A 15 kg spool of welding wire turns on this fixed axle at the side of a robot, inside a plastic drum 136 mm deep. Measured from the steel stand that carries it, the drum's 2.15 mm floor comes first and is clamped under the axle by three M6 × 25 screws, which come through the 9.53 mm stand on a 40 mm circle; then an insulating hub with a 25.2 mm bore runs from 17 to 129 mm, with the spool's middle at 75.5 mm, and must be kept from sliding off. The drum's 3 mm lid has an 18 mm hole, lies at 136 mm and is held by one central M8 screw with a 30 mm washer; 1,000 axles a year.

The load is small: 15 × 9.81 × 0.0585 m = 8.6 N m where the axle leaves its flange. On a 25 mm diameter that is under 6 MPa, so aluminium 6061-T6 is ample, and the piece is turned from bar.

A 63 mm flange spreads the clamping over the plastic floor and gives the hub a shoulder to run against. It is 14.85 mm thick, so the three M6 screws get about 13 mm of thread.

From 129.5 to 130.8 mm a groove of 23.9 mm diameter takes a standard 25 mm circlip, which holds the hub and comes off without tools on the stand side. With the groove right at the hub's end, at 129 mm, the end play would be only the 0.1 mm between the 1.2 mm clip and its 1.3 mm groove, and a usual ±0.3 mm on the 112 mm lengths of hub and axle could use that up, so that the hub would bind or the clip not go in. Half a millimetre further out, the play is 0.6 mm. The groove's outer wall is turned to 113.8 ± 0.1 mm from the flange, so a hub that is 0.3 mm too long still has 0.6 - 0.1 - 0.3 = 0.2 mm. The end steps down to 17.7 mm for exactly the lid's 3 mm. The lid is centred there, and the washer seats on metal, so the M8 screw cannot crush the plastic.

CAD program (build123d, mm):

```python
"""Spool spindle."""

import math
from collections import namedtuple
from build123d import *

FLAT = Plane.XY
PITCH = {3: 0.5, 4: 0.7, 5: 0.8, 6: 1, 8: 1.25, 10: 1.5}
POINT = 0.3
Screws = namedtuple("Screws", "plane level way spots m length grip sunk washer", defaults=[False, 0])  # level: the joint face; way: toward the heads
Turned = namedtuple("Turned", "outside inside edge", defaults=[(), 0.3])


def polar(radius, angle, u=0, v=0):
    return u + radius * math.cos(math.radians(angle)), v + radius * math.sin(math.radians(angle))


def circle_of(diameter, count, start=0):
    return [polar(diameter / 2, start + 360 * k / count) for k in range(count)]


def moved(plane, u, v, level=0):
    return Plane(plane.from_local_coords((u, v, level)), plane.x_dir, plane.z_dir)


GROOVE_W = 2
SPOOL_X = -120
SPOOL_Z = 421
STAND_Y = 143
STAND_T = 9.53
SPOOL_PLANE = Plane((SPOOL_X, STAND_Y + STAND_T, SPOOL_Z), (1, 0, 0), (0, 1, 0))
CASE_L = 136
CASE_WALL = 2.15
LID_T = 3
LID_SPIGOT = 18
LID_WASHER = 2
AXLE_D = 25
AXLE_START = 17
AXLE_GROOVE = (23.9, 129.5, 130.8)  # the hub ends at 129 and needs end play; outer wall within 0.1 from the flange
SPINDLE = Turned([(63, CASE_WALL, AXLE_START), (AXLE_D, AXLE_START, CASE_L), (LID_SPIGOT - 0.3, CASE_L, CASE_L + LID_T)], (), 0.5)
SPINDLE_SCREWS = Screws(SPOOL_PLANE, CASE_WALL, -1, circle_of(40, 3, 90), 6, 25, STAND_T + CASE_WALL)
LID_SCREW = Screws(SPOOL_PLANE, CASE_L + LID_T, 1, [(0, 0)], 8, 20, LID_WASHER)


def spun(points, plane=FLAT, mode=Mode.ADD, spots=((0, 0),), blends=()):
    """Revolves the section (diameter, level) about the plane's normal at each spot; blends: (corner, radius)."""
    with BuildPart() as lump:
        with BuildSketch(Plane.XZ) as section:
            Polygon(*[(d / 2, z) for d, z in points], align=None)
            for corner, radius in blends:
                fillet(section.vertices().sort_by_distance((points[corner][0] / 2, points[corner][1], 0))[0], radius)
        revolve(axis=Axis.Z)
    add([moved(plane, *spot).location * lump.part for spot in spots], mode=mode)


def profile(steps, edge, inside=False):
    """The corners (diameter, level) of turned steps, each outer corner chamfered."""
    way, points = -1 if inside else 1, []
    for k, (d, start, end) in enumerate(steps):
        drops = [way * (d - steps[n][0]) / 2 if 0 <= n < len(steps) else 2 * edge for n in (k - 1, k + 1)]
        first, last = (min(edge, max(drop, 0) * 0.6) for drop in drops)
        points += [(d - way * 2 * first, start)] * (first > 0) + [(d, start + first), (d, end - last)] + [(d - way * 2 * last, end)] * (last > 0)
    return points


def turned(piece, plane=FLAT):
    outside = profile(piece.outside, piece.edge)
    inside = profile(piece.inside, piece.edge, True) or [(0, outside[0][1]), (0, outside[-1][1])]
    spun(outside + inside[::-1], plane)


def tap_drill(m):
    return math.ceil(10 * (m - PITCH[m])) / 10


def thread_depths(screws):
    """How deep a blind hole is tapped and drilled."""
    thread = math.ceil(screws.length - screws.grip + 1.5 * PITCH[screws.m])
    return thread, thread + math.ceil(2 * PITCH[screws.m])


def tapped(screws, through=0):
    core, (thread, drilled) = tap_drill(screws.m), thread_depths(screws)
    section = [(screws.m, through), (0, through)] if through else [(screws.m, thread), (core, thread), (core, drilled), (0, drilled + POINT * core)]
    spun([(d, screws.level - screws.way * z) for d, z in [(0, 0), (screws.m, 0), *section]], screws.plane, Mode.SUBTRACT, screws.spots)


def grooved(groove, plane=FLAT):
    floor, start, end = groove
    spun([(floor, start), (floor + 2 * GROOVE_W, start), (floor + 2 * GROOVE_W, end), (floor, end)], plane, Mode.SUBTRACT)


with BuildPart() as spindle:
    turned(SPINDLE)
    grooved(AXLE_GROOVE)
    tapped(SPINDLE_SCREWS._replace(plane=FLAT), AXLE_START - CASE_WALL)
    tapped(LID_SCREW._replace(plane=FLAT))

result = spindle.part
```
